Hands must be kept out of a rope pulley on a workshop press. The pulley sits between the two right-hand columns, and the open side faces the work space, where the operator reaches in. I need a fixed guard for it, 600 a year.

All heights are from the floor, all widths from the press's middle.

- The columns' facing sides are 198 mm apart.
- The pulley is 68 mm across, centred at 430 mm and 1,350 mm high. Its rim therefore starts at 396 mm.
- A 4 mm rope drops from its inboard side to the table.
- The table rises past the guard on the inboard side; its screw heads reach out to 389 mm.
- The rope hangs on a lug that sticks out from the table to 414 mm, under the guard. At the table's highest hole the lug's top is at 1,140 mm, and the winch can run slightly past that.

Nothing loads the guard but a knock or a leaning hand.

Only 7 mm is free between the table's screw heads at 389 mm and the pulley's rim at 396, so the guard has to be a thin flat sheet. It is 2 mm thick and stands from 390 to 392 mm: 1 mm clear of the screw heads and 4 mm clear of the rim.

It fills the 198 mm between the columns, so no gap is left at the sides, and its edges are welded to them. It is 200 mm high. The lower edge at 1,196 mm leaves 56 mm above the rope's lug for a winch that runs on a little. The upper edge at 1,396 mm is 12 mm above the pulley.

Alone, this sheet would only stop a hand that comes straight in. Fingers hooked over its upper edge would touch the pulley 12 mm down, and could be drawn into the 4 mm between rim and sheet. From below, a hand would meet the rim 120 mm above the lower edge. So a second piece, the cover, closes the pulley above, below and behind: 2 mm sheet folded to a U, slid in from outside once the rope is on, and screwed to the columns through lugs folded up from the ends of its roof. Inside, its roof lies at 1,390 mm, its floor at 1,290 mm and its back 470 mm from the press's middle, so it clears the pulley by 6 mm above and behind. It has 1 mm free at each column and stops 3 mm short of the guard, clear of the guard's welds; both gaps are too narrow for a finger. An 8 mm slot in the floor, open toward the guard, lets both runs of the rope through, at 400 and 460 mm; like the rope, it lies 8 mm off the middle between the columns, toward the rear one. The floor is 26 mm below the pulley, and ISO 13857 asks for 20 mm behind a slot of that width.

The cover's four M5 x 10 screws need two holes tapped through each column, 415 and 445 mm from the press's middle and 1,402 mm high. They are asked of the columns' designer. The power unit's bracket closes the way in from outside, so the cover goes in before it; for a new rope, unit and bracket come off first.

S235 welds readily to the columns, and folds well. The guard's flat sheet is a laser-cut rectangle without bends or holes, and gets its powder coat with the frame. The cover is laser-cut and folded from the same sheet, and is coated by itself.

CAD program (OpenSCAD, mm):

```openscad
// Pulley shield. Screens the rope pulley from the work space; its cover closes the pulley above, below and behind.
// Drawn with the shield flat and the cover in its place: x runs from column to column, y up from the shield's lower edge (1,196 mm from the floor),
// z outward from the inboard face (390 mm from the press's middle).

$fn = 96;

POST_T = 15;
FACE_Y = 114;
INNER_Y = FACE_Y - POST_T;
SHIELD_H = 200;
SHIELD_T = 2;

// Cover: the same sheet folded to a U, open toward the shield
COVER_X = INNER_Y - 1;  // half its width
FLOOR_Y = 94;  // inner faces of floor, roof and back
ROOF_Y = 194;
BACK_Z = 80;
FRONT_Z = 5;  // clear of the shield's welds
BEND_R = 2;
ROPE_X = 8;
ROPE_Z = 70;  // the rope's outer run
SLOT_W = 8;
LUG_Z = 15;
LUG_W = 50;
LUG_H = 20;
SCREW_D = 5.5;  // M5

module channel_core(width, depth) {
    translate([BEND_R - width / 2, BEND_R])
        square([width - 2 * BEND_R, 2 * depth]);
}

// Section of a sheet folded round a room of that width and depth, open toward +y
module channel(width, depth) {
    intersection() {
        difference() {
            offset(r = BEND_R + SHIELD_T) channel_core(width, depth);
            offset(r = BEND_R) channel_core(width, depth);
        }
        translate([-width, -width])
            square([2 * width, width + depth]);
    }
}

difference() {
    union() {
        difference() {
            // Floor, back and roof
            translate([0, (FLOOR_Y + ROOF_Y) / 2, BACK_Z])
                rotate([-90, 0, 90])
                    linear_extrude(height = 2 * COVER_X, center = true)
                        channel(ROOF_Y - FLOOR_Y, BACK_Z - FRONT_Z);
            // Room for the bends of the lugs
            for (side = [-1, 1])
                translate([side * COVER_X, ROOF_Y + SHIELD_T / 2, LUG_Z + LUG_W / 2])
                    cube([2 * (SHIELD_T + BEND_R), 2 * SHIELD_T, LUG_W + 2], center = true);
        }
        // Lugs, folded up from the ends of the roof
        translate([0, ROOF_Y + SHIELD_T, LUG_Z])
            linear_extrude(height = LUG_W)
                channel(2 * (COVER_X - SHIELD_T), LUG_H);
    }
    // Slot for both runs of the rope
    translate([ROPE_X - SLOT_W / 2, FLOOR_Y - 2 * SHIELD_T, 0])
        cube([SLOT_W, 3 * SHIELD_T, ROPE_Z]);
    translate([ROPE_X, FLOOR_Y - 2 * SHIELD_T, ROPE_Z])
        rotate([-90, 0, 0])
            cylinder(h = 3 * SHIELD_T, d = SLOT_W);
    // Screw holes
    for (z = [LUG_Z + 10, LUG_Z + LUG_W - 10])
        translate([0, ROOF_Y + 12, z])
            rotate([0, 90, 0])
                cylinder(h = 3 * COVER_X, d = SCREW_D, center = true);
}

// Shield

translate([-INNER_Y, 0, 0])
    cube([2 * INNER_Y, SHIELD_H, SHIELD_T]);
```
